A 433 MHz radio module in a small soccer robot needs an antenna that stands on the module itself.

- It is soldered to the side of a 0.64 mm square pin that stands 2.6 mm above the module's top.
- A battery lead passes 4 mm behind the pin's centre and must not be touched.
- Height is free, since the rules leave the antenna out of the size limit, but students will catch a long one on things. A straight quarter wave would be 173 mm.
- It has to bear handling and bending back by hand.
- Bare metal must not touch nearby parts.
- 300 robots a year, one each.

A quarter wave of 173 mm can't stand on a robot this small, so I wind the wire into a helix. Copper of 0.5 mm solders directly to the pin, and a student can bend it back by hand.

Seventeen turns on a 1.7 mm mean radius, at 1.1 mm pitch, would take 17 × 10.74 = 183 mm of wire, a little more than the straight quarter wave, and with the stem stand less than 23 mm high. But a coil doesn't resonate at the length of a straight wire. By the usual formula for a helix, the wave climbs that one at about 0.2 of its speed in air, so a quarter wave takes 0.2 × 173 = 35 mm of coil, and 17 turns give only 18.7 mm. Such an antenna resonates near 700 MHz, and closing the 0.6 mm gaps between turns doesn't bring it down to 433 MHz.

So the coil has 32 turns at 0.7 mm pitch, on the same radius, with gaps of 0.2 mm. With the stem it takes about 347 mm of wire and stands about 26 mm high. At that pitch the wave climbs at about 0.116 of its speed in air, so the formula asks for 0.116 × 173 = 20 mm of coil, or 29 turns, which leaves three to trim. The tuning is still to be tested; cutting back the top turns, or closing or opening the gaps, shifts it, once for the whole series.

The stem rises nearly 4 mm, past the pin, and turns into the coil with a 0.8 mm bend. The coil is 3.9 mm across and lies behind the stem, where it still clears the battery lead by about 0.3 mm. Lacquer covers everything but the soldered foot.

The model, in build123d:

```python
"""Antenna. Origin: the foot of its stem. The stem turns toward +x, into a right-handed coil."""

from math import atan, degrees, pi
from build123d import *

LEAD_D = 0.5
ANTENNA_STEM, ANTENNA_KNEE_R = 3.8, 0.8
COIL_R, COIL_PITCH, COIL_TURNS = 1.7, 0.7, 32  # a quarter wave at 433 MHz takes about 29 turns; the rest is to trim


def coil_slope():
    return degrees(atan(COIL_PITCH / (2 * pi * COIL_R)))


knee = ANTENNA_STEM - ANTENNA_KNEE_R
with BuildLine(Plane.XZ) as stem:
    Line((0, 0), (0, knee))
    JernArc((0, knee), (0, 1), ANTENNA_KNEE_R, coil_slope() - 90)
start = stem.vertices().sort_by(Axis.X)[-1]
turns = [Pos(start.X, COIL_R, start.Z + k * COIL_PITCH) * Rot(0, 0, -90) * Helix(COIL_PITCH, COIL_PITCH, COIL_R) for k in range(COIL_TURNS)]
with BuildPart() as antenna:
    with BuildSketch():
        Circle(LEAD_D / 2)
    sweep(path=Wire([*stem.edges(), *[turn.edge() for turn in turns]]))

result = antenna.part
```
